This rod pushes a prosthetic thumb shut: it runs on a stainless No. 6-32 screw inside the thumb and is pinned to a bracket at the wrist end. The bracket's tongue is 2.9 mm thick and reaches 3 mm round a 2 mm pin, which lies square to the rod and keeps it from turning. Distances run from that pin toward the thumb's tip. The rod slides in a 5.5 mm guide whose end face is at 4.0 mm with the thumb open and at 13.8 mm with it shut. The screw's end is then at 3.5 and 13.3 mm, and in the open position the screw's thick journal starts at 18.6 mm. The motor needs a firm stop just past the open end to find its zero, and homes against it with 200 N. Grip pushes with 200 N, knocks pull with up to 410 N. 400 a year, lightly greased.

Two things share the rod's small section: the guide allows 5.5 mm outside, and the 3.5 mm screw must pass inside. Turned to 5.45 mm with a 3.6 mm bore, it keeps a wall of 0.9 mm. That is 13.1 mm² of phosphor bronze, and the worst knock pulls it with 410 / 13.1 = 31 MPa.

The thread takes the last 8 mm, ending 18.2 mm from the pin, 0.4 mm clear of the screw's journal when the thumb is open. With the thumb shut over 4 mm of thread still engage.

At the pin the rod grows to an 8 mm head. It gives the clevis its strength round a 3 mm slot and a 2 mm pin hole. Its rear face, 3.9 mm from the pin, is also the stop: it lands on the guide's end 0.1 mm past the open position, square to the load, so homing puts no side force on the thread.

The model, in CadQuery:

```python
"""Thumb rod. The pin lies along Y at the origin; Z points away from the thumb's tip, so distances from the pin toward the tip are negative here."""

import cadquery as cq

PLAY = 0.05
PIN_SEAT = 1.98
ROD_NOSE = 2.6
ROD_SLOT = 3
ROD_BORE = 3.6
NUT_LENGTH = 8
ROD_SLOT_DEPTH = 3.3
LEAD_D = 3.505
THUMB_ROD_LENGTH = 18.2
THUMB_ROD_D = 5.5
ROD_HEAD_D, ROD_HEAD = 8, 3.9  # the rod's head lands on the guide's end face just past the open end, where the thumb finds its zero

length = THUMB_ROD_LENGTH
head = ROD_HEAD_D

d = THUMB_ROD_D - PLAY
profile = [  # corners (diameter, z)
    (LEAD_D, -length),
    (d - 0.6, -length),
    (d, 0.3 - length),
    (d, -ROD_HEAD),
    (head, -ROD_HEAD),
    (head, ROD_NOSE - 0.4),
    (head - 0.8, ROD_NOSE),
    (ROD_BORE, ROD_NOSE),
    (ROD_BORE, NUT_LENGTH - length),
    (LEAD_D, NUT_LENGTH - length),
]

rod = (
    cq.Workplane("XZ")
    .polyline([(diameter / 2, z) for diameter, z in profile])
    .close()
    .revolve(360, (0, 0), (0, 1))
)
slot = (
    cq.Workplane("XY")
    .workplane(offset=-ROD_SLOT_DEPTH)
    .rect(10, ROD_SLOT)
    .extrude(ROD_SLOT_DEPTH + ROD_NOSE)
)
pin_seat = cq.Workplane("XZ").circle(PIN_SEAT / 2).extrude(5, both=True)

result = rod.cut(slot).cut(pin_seat)
```
